The tank holds 21 litres of clean water in the upper body of a floor robot, and is filled from above by hose or bucket. Heights are from its floor, which rests on rubber pads; depths are ahead of the drive axle. A second tank stands behind, its front 141 ahead at the floor and 137 at the top. A face frame stands at 345 ahead. A lidar fills the room beyond 281 ahead, up to height 42, and two stops meet the tank's foot at ±130, 277 ahead. The shell leaves 190 to each side at the bottom and 170 at the top. The filling opening is 196 × 120 with round ends, centred 238 ahead, at height 391. It rises through a socket 216 × 140 in the shell, which keeps the tank upright. An 18 mm outlet goes in the floor at 41 left, 184 ahead; a 16.5 mm probe hole at 100 right, 220 ahead; a 12 mm breather in the roof at 135 right, 238 ahead. Make 1,000 a year.

The space is an awkward block with a bite out of its lower front, and the tank must fill nearly all of it. I mould it rotationally in HDPE with 4 mm walls: one hollow piece, without a seam weld to leak.

The lower front steps back over the lidar, and its foot stands against the two stops. Inside, the side section is about 0.063 m² and the width averages 342 mm. That gives 21.6 litres, just over the need.

The tall front would bulge under water, so a flute 15 mm deep runs across it. The mould splits on the centre line and opens sideways, so flute and step both come free.

The neck is 210 × 134 mm outside, which leaves 3 mm all round in the socket. This process shrinks unevenly, by about 1%, and the neck needs that play. Opening and ports are routed after moulding, so their edges are true where seals sit.

The part in CadQuery (millimetres):

```python
"""Clean tank. The origin is on the ground under the drive axle: the tank's floor is at z = 333, ahead is -y and left is +x."""

import math
import cadquery as cq

SHEET = 3
TRAY_Z = 326
TRAY_TOP = TRAY_Z + SHEET
TANK_WALL, TANK_Z, TANK_TOP = 4, TRAY_TOP + 4, 711
NECK, NECK_Y, NECK_TOP, NECK_RIM = (196, 120), -238, 724, 7
CLEAN = [(-146, TANK_Z, 16), (-142, 520, 2000), (-147, TANK_TOP, 16), (-330, TANK_TOP, 16), (-333, 564, 12), (-318, 550, 8), (-318, 530, 8), (-334, 516, 12),
         (-336, 392, 16), (-277, 380, 10), (-275, TANK_Z, 16)]
CLEAN_HALF = (186, 165)
OUTLET_AT = (41, -184)
PROBE_AT = (-100, -220)
BREATHER_AT, BREATHER_D = (-135, NECK_Y), 12
OUTLET_HOLE = 18


def rounded(plane, corners):
    """A closed wire through corners (u, v, radius) on the plane."""
    points, ends = [cq.Vector(u, v) for u, v, _ in corners], []
    for k, here in enumerate(points):
        back, on = (points[k - 1] - here).normalized(), (points[(k + 1) % len(points)] - here).normalized()
        r, half = corners[k][2], math.acos(back.dot(on)) / 2
        middle = here + (back + on).normalized() * (r / math.sin(half) - r)
        ends.append([(p.x, p.y) for p in (here + back * (r / math.tan(half)), middle, here + on * (r / math.tan(half)))])
    outline = cq.Workplane(plane).moveTo(*ends[-1][2])
    for start, middle, end in ends:
        outline = outline.lineTo(*start).threePointArc(middle, end)
    return outline.close()


def inset_by(corners, inset):
    """The corners of an anticlockwise outline, moved inward."""
    points, out = [cq.Vector(u, v) for u, v, _ in corners], []
    for k, here in enumerate(points):
        a, b = (here - points[k - 1]).normalized(), (points[(k + 1) % len(points)] - here).normalized()
        shift = cq.Vector(-a.y - b.y, a.x + b.x) * (inset / (1 + a.dot(b)))
        r = corners[k][2] - math.copysign(inset, a.cross(b).z)
        out.append((here.x + shift.x, here.y + shift.y, r))
    return out


def neck(grow, z0, z1):
    """The tank's opening, grown all round, from z0 to z1."""
    return (
        cq.Workplane("XY", origin=(0, NECK_Y, z0))
        .slot2D(NECK[0] + 2 * grow, NECK[1] + 2 * grow)
        .extrude(z1 - z0)
    )


def add_neck(body, inset):
    roof, top, grow = TANK_TOP - inset, NECK_TOP - inset, NECK_RIM - inset
    x, y = NECK[0] / 2 + grow + 1, NECK[1] / 2 + grow + 1
    foot = cq.selectors.BoxSelector((-x, NECK_Y - y, roof - 0.5), (x, NECK_Y + y, roof + 0.5), boundingbox=True)
    return (
        body.union(neck(grow, roof - 1, top))
        .edges(foot).fillet(2 + inset)
        .faces(">Z").edges().fillet(5 - inset)
    )


def clean_body(inset=0):
    # the side walls lean inward towards the roof
    lean = (CLEAN_HALF[0] - CLEAN_HALF[1]) / (TANK_TOP - TANK_Z)
    low, high = TANK_Z - 20, TANK_TOP + 20
    x_low, x_high = (CLEAN_HALF[0] - lean * (z - TANK_Z) - inset * math.hypot(1, lean) for z in (low, high))
    sides = (
        cq.Workplane("XZ")
        .polyline([(-x_low, low), (x_low, low), (x_high, high), (-x_high, high)])
        .close()
        .extrude(400, both=True)
    )
    body = (
        rounded("YZ", inset_by(CLEAN, inset))
        .extrude(200, both=True)
        .intersect(sides)
        .edges().filter(lambda e: e.BoundingBox().xlen < 100)
        .fillet(10 - inset)
    )
    return add_neck(body, inset)


def port(at, z, d):
    return cq.Workplane("XY", origin=(*at, z)).circle(d / 2).extrude(9)


result = (
    clean_body()
    .cut(clean_body(TANK_WALL))
    .cut(neck(0, TANK_TOP, NECK_TOP))
    .cut(port(OUTLET_AT, TANK_Z - 1, OUTLET_HOLE))
    .cut(port(PROBE_AT, TANK_Z - 1, 16.5))
    .cut(port(BREATHER_AT, TANK_TOP - 8, BREATHER_D))
)
```
